- Roof of a small sealed sensor: shows two lamps from above and from the sides, and keeps two shaft seals in their bores.
- Datum: lamp centre on the case's deck; y back, z up. The deck is black glass-filled PBT.
- Seat: 8.6 mm wide, y -6.8 to 7.7, corner radius 1.6, 1.3 mm deep.
- Lamp opening in the deck: 5.8 x 1.8 mm, long side across.
- Shafts at y -4.4 and y 4.2: heads 2.6 mm across, top at z 2.6, turned by screwdriver. O-rings of 0.8 mm cord lie below in 3.8 mm bores.
- Two legend plates, 0.8 mm thick, 7.2 mm wide, together y -6.3 to 6.9. They stand 0.5 mm above the case top. Each side has a 2 mm notch at y 3.8, reaching to 1.9 mm from the centreline.
- IP67, -25 to 55 °C. 100,000 a year.

One transparent piece can be lamp lens, roof and seal retainer together. It is moulded in frosted, blue-tinted copolyester, intended for laser welding to the PBT deck through its own thickness.

The plate is 8.4 x 14.3 x 1.3 mm, level with the case top. Between the shafts a dome of 7.8 x 3.8 mm rises 2.3 mm further. That is 1.0 mm above the shaft heads, so they do not hide the lamps from the side. The dome is cored from below to a 1 mm wall, which avoids a thick lump that would sink.

Shaft holes are 2.8 mm: 0.1 mm clear of each head all round, yet small enough to cover the O-rings in their 3.8 mm bores.

Recesses 0.3 mm deep take the legend plates with a 0.1 mm gap. The underside stays flat round the dome and along the rim, where the weld seams run.

CAD program (FreeCAD, mm):

```python
"""Indicator cover. z = 0 is the deck; y = 0 lies 11.5 mm in front of the lamp centre."""

import FreeCAD as App
import Part
from FreeCAD import Vector

WALL = 1
THIN = 0.8
PLAY = 0.1
BOND = 0.1
TOP_W, TOP_FRONT, TOP_BACK, TOP_R = 8.4, 4.8, 19.1, 1.5
TOP_T = 1.3
DOME_Y, DOME_W, DOME_L, DOME_H, DOME_R = 11.5, 7.8, 3.8, 2.3, 1.7
PANEL_W, PANEL_FRONT, PANEL_BACK, PANEL_PROUD, PANEL_R = 7.2, 5.2, 18.4, 0.5, 0.6
BAY_Y, BAY_W, BAY_X, PIT_X, PIT_D, PIT_DEEP = 15.3, 2, 1.9, 2.8, 0.7, 0.3
ADJUSTER_Y = 7.1
SELECTOR_Y = 15.7
HEAD_D = 2.6
SHAFT_BORE = HEAD_D + 2 * PLAY


def strip(width, start, end, height, radius):
    """A block, centred across the part, from start to end along it."""
    block = Part.makeBox(width, end - start, height, Vector(-width / 2, start, 0))
    corners = [e for e in block.Edges if e.BoundBox.ZLength > height / 2]
    return block.makeFillet(radius, corners)


def slot(length, width, height, x, y):
    """A round-ended block, lying along x and centred on x, y."""
    r = width / 2
    a = length / 2 - r
    outline = Part.Wire([
        Part.makeLine(Vector(x - a, y - r, 0), Vector(x + a, y - r, 0)),
        Part.Arc(Vector(x + a, y - r, 0), Vector(x + a + r, y, 0), Vector(x + a, y + r, 0)).toShape(),
        Part.makeLine(Vector(x + a, y + r, 0), Vector(x - a, y + r, 0)),
        Part.Arc(Vector(x - a, y + r, 0), Vector(x - a - r, y, 0), Vector(x - a, y - r, 0)).toShape(),
    ])
    return Part.Face(outline).extrude(Vector(0, 0, height))


def dome(inset=0):
    height = TOP_T + DOME_H - inset
    cap = slot(DOME_W - 2 * inset, DOME_L - 2 * inset, height, 0, DOME_Y)
    rim = [e for e in cap.Edges if e.CenterOfMass.z > height - 0.01]
    return cap.makeFillet(DOME_R - inset, rim)


def panel(height, gap=0.0):
    """A block in the outline of both legend plates, larger by the gap, with a notch on each side of the rear shaft."""
    field = strip(PANEL_W + 2 * gap, PANEL_FRONT - gap, PANEL_BACK + gap, height, PANEL_R + gap)
    for x in (-PANEL_W / 2, PANEL_W / 2):
        field = field.cut(slot(PANEL_W - 2 * (BAY_X + gap), BAY_W - 2 * gap, height, x, BAY_Y))
    return field


cover = strip(TOP_W, TOP_FRONT, TOP_BACK, TOP_T, TOP_R)

# panel recesses
recess = THIN - PANEL_PROUD
cover = cover.cut(panel(recess, BOND).translated(Vector(0, 0, TOP_T - recess)))

cover = cover.fuse(dome()).removeSplitter()
cover = cover.cut(dome(WALL))

for y in (ADJUSTER_Y, SELECTOR_Y):
    cover = cover.cut(Part.makeCylinder(SHAFT_BORE / 2, 2 * TOP_T, Vector(0, y, -TOP_T / 2)))
cover = cover.cut(Part.makeCylinder(PIT_D / 2, PIT_DEEP, Vector(PIT_X, BAY_Y, TOP_T - PIT_DEEP)))

result = cover.removeSplitter()
Part.show(result)
```
